- Carries the long needle that tests when cement begins to set.
- It seats on the end of a falling rod; take that face as datum. The face is flat from 6 to 9.9 mm diameter around a 5 mm socket, 12 mm deep.
- An M3 thumb screw, tip 2.4 mm, clamps it from the side 6.5 mm above the datum. The screw must not burr the fit, nor let the tool drop at the first touch.
- The needle is hard stainless wire, 1.13 mm across, soldered in. It must show 50 mm and end 55 mm below the datum.
- Holder and needle together weigh 9.5 ± 0.2 g; the needle is 0.4 g of that.
- 3 N along the needle; wet cement; 2,000 a year.

Only 5 mm of height is left between the seat and the start of the needle, yet the holder has to weigh about 9 g. The mass must go outward, so the body is a disc 15 mm across. Brass packs in the weight, turns easily from bar of that diameter and takes solder; chrome protects it from the cement.

The needle's hole is 1.15 mm, leaving 0.02 mm on the diameter for solder, and 6 mm deep. It passes through the disc and 1 mm into the shank. The lower rim is a short cone, 0.5 mm high, down to 14 mm.

The shank is 4.95 × 11 mm, so the disc seats before the shank bottoms. A groove 3.5 mm wide, with a 4 mm floor, lies opposite the thumb screw. Marks from the screw stay clear of the fit, and the groove's edge keeps the tool in until the screw is about a turn back.

CAD program (CadQuery, mm):

```python
"""Initial holder."""

from math import radians, tan
import cadquery as cq

TOOL_SCREW_Z = 6.5
TOOL_L = 55  # from the shoulder to the needle's tip; the rod's other tools are as long, so the scale's zero stays when they are changed
SHANK_D, SHANK_L = 4.95, 11
GROOVE_D, GROOVE_W = 4, 3.5  # takes the screw's marks, and keeps the tool in when the screw is eased
INITIAL_L = 50
NEEDLE_HOLE, NEEDLE_SEAT = 1.15, 6  # soldered in
INITIAL_HOLDER_D, INITIAL_NOSE = 15, (14, 0.5)  # a nose is a cone: its small end and length
CHAMFER, EDGE = 0.5, 0.2


def drill_point(d):
    """Length of a 118 degree drill's point."""
    return d / 2 / tan(radians(59))


def drilled(d, depth):
    """A blind hole from z = 0 down, with the drill's point."""
    return (
        cq.Workplane("XZ")
        .polyline([(0, 0), (0, -depth - drill_point(d)), (d / 2, -depth), (d / 2, 0)])
        .close()
        .revolve(360, (0, 0, 0), (0, 1, 0))
    )


def tool_body(d, length):
    """Hangs under the shoulder at z = 0, which seats on the rod's end."""
    groove = (
        cq.Workplane("XY", origin=(0, 0, TOOL_SCREW_Z - GROOVE_W / 2))
        .circle(SHANK_D)
        .circle(GROOVE_D / 2)
        .extrude(GROOVE_W)
    )
    return (
        cq.Workplane("XY")
        .circle(d / 2)
        .extrude(-length)
        .faces(">Z")
        .edges()
        .chamfer(EDGE)
        .faces(">Z")
        .workplane(origin=(0, 0, 0))
        .circle(SHANK_D / 2)
        .extrude(SHANK_L)
        .faces(">Z")
        .edges()
        .chamfer(CHAMFER)
        .cut(groove)
    )


def needle_holder(d, length, nose_d, nose_l):
    nose = cq.Workplane(obj=cq.Solid.makeCone(nose_d / 2, d / 2, nose_l, pnt=cq.Vector(0, 0, -length)))
    seat = drilled(NEEDLE_HOLE, NEEDLE_SEAT).rotate((0, 0, 0), (1, 0, 0), 180).translate((0, 0, -length))
    return tool_body(d, length - nose_l).union(nose).cut(seat)


result = needle_holder(INITIAL_HOLDER_D, TOOL_L - INITIAL_L, *INITIAL_NOSE)
```
